A robot arm's base hangs between two of these, one on each side, and they stand on clamps that grip the deck's rails.

- Number: 60 a year.
- Datum: the middle of the lower edge, on the base's side wall.
- The wall is flat and 3 mm thick. M5 screws come through it from inside at x ±40, heights 9 and 25, and reach 7 mm past it.
- Below lie two clamps, each 62 long, centred at x ±110. Their M4 screws rise 6 mm at x ±85.6 and ±134.6, 19 mm out from the wall.
- Load at full reach: about 0.4 kN up at the rear clamp and 0.5 kN down at the front one.
- Room: 145 mm from the middle at the rear, 44 mm high, and 45 mm out from the wall, where cable plugs stand.
- Outdoors, hosed down, and touched by hands.

The load enters from below at the ends and leaves sideways near the middle, so the cheek is a short beam. It is milled from 6061, as a block can take threads from two directions.

Its 286 mm length reaches past the outermost clamp screws. The 25 mm thickness leaves 4 mm of metal outside their threads, which lie 19 mm out. In the middle it stands 36 mm high; towards the ends it slopes down to 11.

A solid block would be heavy. Three pockets 10.5 mm deep from the wall side and a 12 mm panel from outside leave a 2.5 mm web between them, with edges of at least 3 mm above and below. Two slanting slots near the ends take out more. Solid strips between the pockets hold the M5 threads, 8.3 mm deep.

The outer edges have a 5 mm bevel for hands, except the lower one, which keeps its full width on the clamps. Tumbling and anodising finish it.

The part in FreeCAD (millimetres):

```python
"""Base cheek, lying on its wall side. The origin is the brief's datum; y is up and z points out from the wall."""

import FreeCAD as App
import Part
from FreeCAD import Vector
import math

RAIL_Y = 102
RAIL_PITCH = 10.01
CLAMP_SCREWS = (-24.5, 24.5)
CLAMP_INSET = 4
CHEEK_FEET = 11 * RAIL_PITCH
CHEEK_T = 25
CHEEK_H = 36
CHEEK_SCREWS = [(x, z) for x in (-40, 40) for z in (9, 25)]
BASE_Y = 79
PITCH = {4: 0.7, 5: 0.8}


def outline(points):
    """A polygon; the third number at a corner is its radius."""
    corners = [Vector(x, y, 0) for x, y, r in points]
    arcs = []
    for k, c in enumerate(corners):
        r = points[k][2]
        back = (corners[k - 1] - c).normalize()
        ahead = (corners[(k + 1) % len(corners)] - c).normalize()
        half = back.getAngle(ahead) / 2
        start = c + back * (r / math.tan(half))
        middle = c + (back + ahead).normalize() * (r / math.sin(half) - r)
        end = c + ahead * (r / math.tan(half))
        arcs.append((start, middle, end))
    edges = []
    for k, (start, middle, end) in enumerate(arcs):
        edges.append(Part.Arc(start, middle, end).toShape())
        edges.append(Part.LineSegment(end, arcs[(k + 1) % len(arcs)][0]).toShape())
    return Part.Wire(edges)


def oblong(x0, x1, y0, y1, r):
    return outline([(x0, y0, r), (x1, y0, r), (x1, y1, r), (x0, y1, r)])


def wrap(a, b, r):
    """The outline of a band round two circles of radius r at a and b."""
    along = (b - a).normalize() * r
    side = Vector(along.y, -along.x, 0)
    return Part.Wire([
        Part.LineSegment(a + side, b + side).toShape(),
        Part.Arc(b + side, b + along, b - side).toShape(),
        Part.LineSegment(b - side, a - side).toShape(),
        Part.Arc(a - side, a - along, a + side).toShape(),
    ])


def pad(wire, a, b):
    """Extrudes an outline in the xy plane from z = a to z = b."""
    return Part.Face(wire).translated(Vector(0, 0, a)).extrude(Vector(0, 0, b - a))


def tapped(m, mouth, depth, way):
    """A blind thread, with the core hole three pitches deeper."""
    thread = Part.makeCylinder(m / 2, depth, mouth, way)
    core = Part.makeCylinder((m - PITCH[m]) / 2, depth + 3 * PITCH[m], mouth, way)
    return thread.fuse(core).removeSplitter()


CHEEK_LINE, CHEEK_BEVEL = [(-143, 0), (143, 0), (143, 11), (96, CHEEK_H), (-96, CHEEK_H), (-143, 11)], 5


def make_base_cheek():
    corners = [Vector(x, y, 0) for x, y in CHEEK_LINE]
    cheek = pad(Part.makePolygon(corners + corners[:1]), 0, CHEEK_T)
    # all the outer edges but the one along the bottom
    bevelled = [e for e in cheek.Edges if e.CenterOfMass.z > CHEEK_T - 0.01 and e.CenterOfMass.y > 0.01]
    cheek = cheek.makeChamfer(CHEEK_BEVEL, bevelled)

    cuts = [pad(outline([(-104, 6, 3.5), (104, 6, 3.5), (84, 26, 6), (-84, 26, 6)]), CHEEK_T - 12, CHEEK_T)]  # the sunk side panel
    for s in (-1, 1):
        cuts.append(pad(wrap(Vector(s * 101, 20, 0), Vector(s * 121, 9.5, 0), 4.5), CHEEK_T - 20, CHEEK_T))
    for x0, x1 in ((-92, -46), (-34, 34), (46, 92)):
        cuts.append(pad(oblong(x0, x1, 3, CHEEK_H - 3, 6.5), 0, 10.5))
    for x, y in CHEEK_SCREWS:
        cuts.append(tapped(5, Vector(x, y, 0), 8.3, Vector(0, 0, 1)))
    for s in (-1, 1):
        for x in CLAMP_SCREWS:
            mouth = Vector(s * CHEEK_FEET + x, 0, RAIL_Y - CLAMP_INSET - BASE_Y)
            cuts.append(tapped(4, mouth, 8, Vector(0, 1, 0)))

    for tool in cuts:
        cheek = cheek.cut(tool)
    return cheek.removeSplitter()


result = make_base_cheek()
Part.show(result)
```
